- Holds a round safety radar in the front shield of a moving carriage and covers the edge of the opening.
- Datum: opening's centre on the shield's outer face, z forward.
- Opening: 94 wide, 127 high, corner radius 33.5, in 2 mm sheet. The sheet ends 72 mm below the datum; a plastic end piece carries on from there, flush with its outer face.
- Radar: 80 mm across, 15 thick, with three M3 threads on a 50 mm circle in its back, one of them at the top. It looks forward and needs an open field.
- Its lead, 4 mm thick, comes from above behind the shield.
- A fixed column cover passes 26 mm behind the datum; nothing may touch it.
- Four 2.9 mm tapping screws come from behind the sheet at x = ±52.5, y = ±24.
- Outdoors, rain and knocks, -20 to +45 °C. One per machine, 100 a year.

A shaped cup with a flange, at 100 a year, doesn't pay for a mould. It is sintered in PA12, which also allows the side hole without a tool slide.

The flange is 117 x 150 mm and laps the opening by 11.5 mm all round; at the bottom its last 3 mm lie on the shield's end piece. It stands 10 mm proud, with its outer edge bevelled over the last 3 mm. Blind 2.3 mm pilot holes, 8.2 mm deep, take the tapping screws from behind, so no screw shows at the front.

The cup passes the opening with 0.5 mm of play on each side and reaches 17 mm back, leaving 9 mm to the column. Its 3 mm floor carries the radar on three M3 screws. The radar's face then lies 1 mm in front of the shield and 9 mm behind the rim, which shelters it. The walls open outward to 97 x 130 mm to keep the field free. A 6 mm hole in the top wall admits the lead.

CAD program (CadQuery, mm):

```python
"""Radar bezel."""

import cadquery as cq

CLEARANCE = {3: 3.4, 4: 4.5, 5: 5.5, 6: 6.6, 8: 9, 10: 11}
BEZEL = (117, 150, 45)


def plan(inset, z):
    return (
        cq.Sketch()
        .rect(BEZEL[0] - 2 * inset, BEZEL[1] - 2 * inset)
        .vertices()
        .fillet(BEZEL[2] - inset)
        .moved(cq.Location(cq.Vector(0, 0, z)))
    )


flange = cq.Workplane("XY").placeSketch(plan(0, 0), plan(0, 7), plan(3, 10)).loft(ruled=True)
body = cq.Workplane("XY").placeSketch(plan(12, 0)).extrude(-17)
pocket = cq.Workplane("XY").placeSketch(plan(16, -14), plan(14, 6), plan(10, 10)).loft(ruled=True)

bezel_screws = cq.Workplane("XY").rarray(BEZEL[0] - 12, 48, 2, 2).circle(2.3 / 2).extrude(8.2)
radar = (
    cq.Workplane("XY", origin=(0, 0, -17))
    .polarArray(50 / 2, 90, 360, 3)
    .circle(CLEARANCE[3] / 2)
    .extrude(3)
)
lead = cq.Workplane("XZ", origin=(0, BEZEL[1] / 2 - 12, -9)).circle(6 / 2).extrude(6)

result = flange.union(body).cut(pocket).cut(bezel_screws).cut(radar).cut(lead)
```
